- Earths the back of a metal plug to the cage around it, as a row of contacts near the cage's mouth.
- Datum: x forward from the plug's stop, z from its back, y from the centreline.
- Cage wall: nominally 0.2 outside the plug's back. Total force there 4 to 9 N, also after being pressed flat.
- Housing: a recess 0.2 deep and 10.8 wide from x = 0 to 6.1, deeper under the contacts' ends. A channel 0.2 deep from x = 5.9 to 9.9 goes round the back and up both flanks to z = 5.5, with its outer face at y = ±6.625.
- Each flank has a sloping pocket 0.5 deep, about 2 square, at x = 7.9, z = 4.15.
- A stainless cover, 0.2 thick, lies over the flanks afterwards.
- The part goes on from the back and must stay there until the cover is on. 400,000 a year.

Contacts and holder can be one strip: 0.2 stainless spring steel 301, cut and folded in a progressive die. The folds have an inside radius of 0.8, four thicknesses, which hard strip stands.

Six fingers, 1.5 wide, share the 10.4 width. Each is 3.7 from crease to crest and slit 1.5 further back, which softens it. The crests, once rounded, stand 0.43 out, so the cage presses them in by 0.23. I expect about 6 N in all; that and the recovery from flat are to be tested. The tips turn inward so that they can't catch on the cage.

A band 3.6 wide wraps the back, with legs up to z = 5.3. A lance in each leg, bent in by 13° and pointing toward the back, snaps into its pocket. The legs are then spot welded to the cover, which closes a collar that can't bow.

The part in FreeCAD (millimetres):

```python
"""Back spring. Six fingers that press on the cage, on a band; laser spot welds through the cover close band and cover to a collar, whose walls can't bow"""

import FreeCAD as App
import Part
from FreeCAD import Vector
from math import cos, radians, sin

body_w = 13.65  # the plug's width over the cover
sheet = 0.2
bend_r = 4 * sheet  # as tight as spring strip bends
cover_x = (0.3, 41.7)
crest_x, finger_root, slit_end = 0.9, 4.6, 6.1
finger_gap = 0.3
finger_rise = 0.45
tip_drop = 0.2
lance_z = 4
lance = 1.7
lance_angle = 13
band_x, band_z, back_w, back_fingers = (slit_end, 9.7), 5.3, 10.4, 6
half_w = body_w / 2
seat_y = half_w - sheet
band_mid = sum(band_x) / 2


def finger_spans(start, end, count):
    pitch = (end - start + finger_gap) / count
    return [(start + k * pitch, start + (k + 1) * pitch - finger_gap) for k in range(count)]


def fillet_at(shape, radius, points):
    """Round the edges whose midpoints are given."""
    edges = [min(shape.Edges, key=lambda e: e.CenterOfMass.distanceToPoint(p)) for p in points]
    return shape.makeFillet(radius, edges)


def finger(y0, y1):
    """An EMI finger that rises from the web's outer face to a round crest."""
    outer = [(slit_end, 0), (finger_root, 0), (crest_x, -finger_rise), (cover_x[0], tip_drop - finger_rise)]
    inner = [(x, z + sheet) for x, z in outer]
    mid = (y0 + y1) / 2
    points = [Vector(x, y0, z) for x, z in outer + inner[::-1]]
    strip = Part.Face(Part.makePolygon(points + points[:1])).extrude(Vector(0, y1 - y0, 0))
    strip = fillet_at(strip, bend_r + sheet, [Vector(crest_x, mid, outer[2][1])])
    return fillet_at(strip, bend_r, [Vector(crest_x, mid, inner[2][1])])


def band_block(inset):
    """The band's envelope, inset from its outside, with round lower corners."""
    y = seat_y - inset
    block = Part.makeBox(band_x[1] - band_x[0], 2 * y, band_z - inset, Vector(band_x[0], -y, inset))
    return fillet_at(block, bend_r + sheet - inset, [Vector(band_mid, -y, inset), Vector(band_mid, y, inset)])


# A sheet folded to a U, with a window in each wall
window = Part.makeBox(lance, 2 * body_w, lance, Vector(band_mid - lance / 2, -body_w, lance_z - lance / 2))
spring = band_block(0).cut(band_block(sheet)).cut(window)

# Lances, bent in from the top of the windows; their tips point down
root, reach = lance_z + lance / 2, lance * sin(radians(lance_angle))
tip = root - lance * cos(radians(lance_angle))
profile = [(seat_y, root), (seat_y - reach, tip), (seat_y - sheet - reach, tip), (seat_y - sheet, root)]
points = [Vector(band_mid - lance / 2, y, z) for y, z in profile]
tab = Part.Face(Part.makePolygon(points + points[:1])).extrude(Vector(lance, 0, 0))
spring = spring.fuse(tab).fuse(tab.mirror(Vector(0, 0, 0), Vector(0, 1, 0)))

for y0, y1 in finger_spans(-back_w / 2, back_w / 2, back_fingers):
    spring = spring.fuse(finger(y0, y1))

result = spring.removeSplitter()
Part.show(result)
```
